- Closes one side of a kiosk's base, below a glazed door, and carries an emergency stop button.
- x counts from the left post, z from the floor.
- The bay is 1,080 mm wide between posts. A rail ends at z 110 below, and another begins at z 747 above.
- Behind the panel stand two upright strips, 50 mm wide, centred at x 42 and 1,038. Their front faces lie 1.5 mm behind the frame's outer face, and they have M5 threads at z 210 and 645.
- The stop button needs a 22.3 mm hole at (960, 660).
- It must lie flush with the frame and come off for service with one hex key.
- Shoes and cleaning machines knock against it; take 200 N from a knee.
- Total for a year: 24.

This is a large, flat cover that takes knocks, so its long edges need stiffening. I fold it from 1.5 mm DC01.

The sheet is 1,076 mm wide and 633 mm high, which leaves 2 mm to posts and rails for coating and weld tolerance. A 20 mm flange turns inward along the top and the bottom. Each flange starts 70 mm in from the panel's ends, so it clears the upright strips by 5 mm and the panel can lie flat on them.

Four 6.6 mm holes take M5 button-head screws. The extra play lets the panel be centred in its bay.

Laser cutting makes the outline and all holes in one go, without a tool. The open edges are broken by 0.3 mm before folding, because people handle and brush against them. Powder coating follows.

The model, in FreeCAD:

```python
"""Base panel."""

import math
import FreeCAD as App
import Part
from FreeCAD import Vector


def grid(us, vs):
    return [(u, v) for u in us for v in vs]


CLEAR = {3: 3.4, 4: 4.5, 5: 5.5, 6: 6.6, 8: 9, 10: 11, 12: 13.5}
WIDTH = 1240
DECK = 800
FRAME_BOTTOM = 60
POST = 80
RAIL = (30, 50)
BAY = WIDTH - 2 * POST
DECK_T = 3
PANEL_T = 1.5
EDGE_BREAK = 0.3  # of the sheets' cut edges that lie open to the hand
FLOOR_Z = FRAME_BOTTOM + RAIL[1]
DECK_RAIL_Z = DECK - DECK_T - RAIL[1]
PANEL_GAP = 2
PANEL_INSET = 42
LOW_SCREWS_Z = (210, 645)
BASE_STOP = (960, 660)
FLANGE = 20
FLANGE_INSET = 70


def holes(sheet, points, d):
    """Drills the sheet along y at the given (x, z) points."""
    drills = [Part.makeCylinder(d / 2, PANEL_T + 2, Vector(x, -1, z), Vector(0, 1, 0)) for x, z in points]
    return sheet.cut(drills)


def channel(zs, t, span):
    """Sheet of thickness t, folded into a web with a flange at each end, along x."""
    x = span[0]
    low, high = zs
    outer, inner = 2 * t, t  # bend radii about a common centre

    def line(a, b):
        return Part.makeLine(Vector(x, *a), Vector(x, *b))

    def bend(radius, z, start, end):
        points = []
        for angle in (start, (start + end) / 2, end):
            a = math.radians(angle)
            points.append(Vector(x, outer + radius * math.cos(a), z + radius * math.sin(a)))
        return Part.Arc(*points).toShape()

    top, bottom = high - outer, low + outer
    profile = Part.Wire([
        line((FLANGE, high), (outer, high)),
        bend(outer, top, 90, 180),
        line((0, top), (0, bottom)),
        bend(outer, bottom, 180, 270),
        line((outer, low), (FLANGE, low)),
        line((FLANGE, low), (FLANGE, low + t)),
        line((FLANGE, low + t), (outer, low + t)),
        bend(inner, bottom, 270, 180),
        line((t, bottom), (t, top)),
        bend(inner, top, 180, 90),
        line((outer, high - t), (FLANGE, high - t)),
        line((FLANGE, high - t), (FLANGE, high)),
    ])
    return Part.Face(profile).extrude(Vector(span[1] - span[0], 0, 0))


def break_edges(sheet, span, size):
    """Chamfers a sheet's outline on both sides; small holes and corner reliefs stay as cut. Size 0 leaves it as it comes off the laser."""
    if not size:
        return sheet
    edges = []
    for e in sheet.Edges:
        if len(e.Vertexes) != 2 or e.Length < 40:
            continue
        c = e.CenterOfMass
        beside_flanges = c.x < span[0] - 1 or c.x > span[1] + 1
        flange_tip = abs(c.y - FLANGE) < 0.01
        if beside_flanges or flange_tip:
            edges.append(e)
    return sheet.makeChamfer(size, edges)


def panel(xs, zs, span):
    """Sheet with a return flange above and below, which stop short of the strips."""
    web = Part.makeBox(xs[1] - xs[0], PANEL_T, zs[1] - zs[0] - 4 * PANEL_T,
                       Vector(xs[0], 0, zs[0] + 2 * PANEL_T))
    return web.fuse(channel(zs, PANEL_T, span)).removeSplitter()


def bay_screws(zs):
    return grid((PANEL_INSET, BAY - PANEL_INSET), zs)


def make_base_panel(edge=EDGE_BREAK):
    xs = (PANEL_GAP, BAY - PANEL_GAP)
    zs = (FLOOR_Z + PANEL_GAP, DECK_RAIL_Z - PANEL_GAP)
    span = (xs[0] + FLANGE_INSET, xs[1] - FLANGE_INSET)
    sheet = panel(xs, zs, span)
    sheet = holes(sheet, bay_screws(LOW_SCREWS_Z), CLEAR[6])
    sheet = holes(sheet, [BASE_STOP], 22.3)
    return break_edges(sheet, span, edge)


result = make_base_panel()
Part.show(result)
```
